Behind each pole of a circuit breaker, a potted current sensor sits in a recess of the moulded case, round a live copper stub. A panel has to keep it there. Dimensions are from the stub's centre, seen from behind.

- Stub: 60 x 15 mm, 690 V, 1,600 A. It stands out through the panel, which is slid on over it.
- Recess: 94 mm wide, from 41 mm below to 27 mm above. The sensor fills it flush with the case.
- Case: four pilot holes of 2.3 mm, 40 mm to each side, 45.5 mm below and 31 mm above. The case ends 50.4 mm below.
- Bolt heads of 10 mm diameter stand proud of the case, 55 mm to the side and 13 mm below.
- A shutter's ribs come within 7 mm of the case's back.
- The panel bears only the sensor's weight and the jolts of switching.
- 12,000 a year, the same for all poles.

A flat plate is enough, because the sensor already lies flush and only has to be kept from sliding out. The plate touches the surroundings of a live bar, so it is glass-filled PBT of flame class V0. At 12,000 a year it is injection moulded, flat, with opening and holes finished in the mould.

It measures 98 x 87 mm. It laps the recess by 2 mm at the sides, where the bolt heads allow little more: they begin 50 mm from the centre, 1 mm beyond the panel's edge. Below and above it laps by 9 and 10 mm, and there the four screws find solid case.

The opening is 61 x 16 mm, which leaves 0.5 mm round the stub. The panel slides on freely, yet covers the sensor almost up to the copper.

Holes of 3.2 mm let 2.9 mm thread-forming screws through to the pilots. At 2 mm thick, the plate leaves 5 mm for their heads under the shutter's ribs.

The model, in FreeCAD:

```python
"""Sensor panel. x is across, y runs back, z is up; the stub's centre lies at x = 0, z = 129, and the case's back at y = 272."""

import FreeCAD as App
import Part
from FreeCAD import Vector

SIDES = (-1, 1)
CASE_BACK = 272
LOWER_Z = 129
STUB_W = 60
BAR_T = 15
PANEL_SCREWS = [(s * 40, z) for s in SIDES for z in (83.5, 160)]

panel = Part.makeBox(98, 2, 87, Vector(-49, CASE_BACK, 79))
panel = panel.makeFillet(3, [e for e in panel.Edges if e.BoundBox.YLength > 1])

width, height = STUB_W + 1, BAR_T + 1
cuts = [Part.makeBox(width, 2, height, Vector(-width / 2, CASE_BACK, LOWER_Z - height / 2))]
for x, z in PANEL_SCREWS:
    cuts.append(Part.makeCylinder(3.2 / 2, 2, Vector(x, CASE_BACK, z), Vector(0, 1, 0)))

result = panel.cut(cuts)
Part.show(result)
```
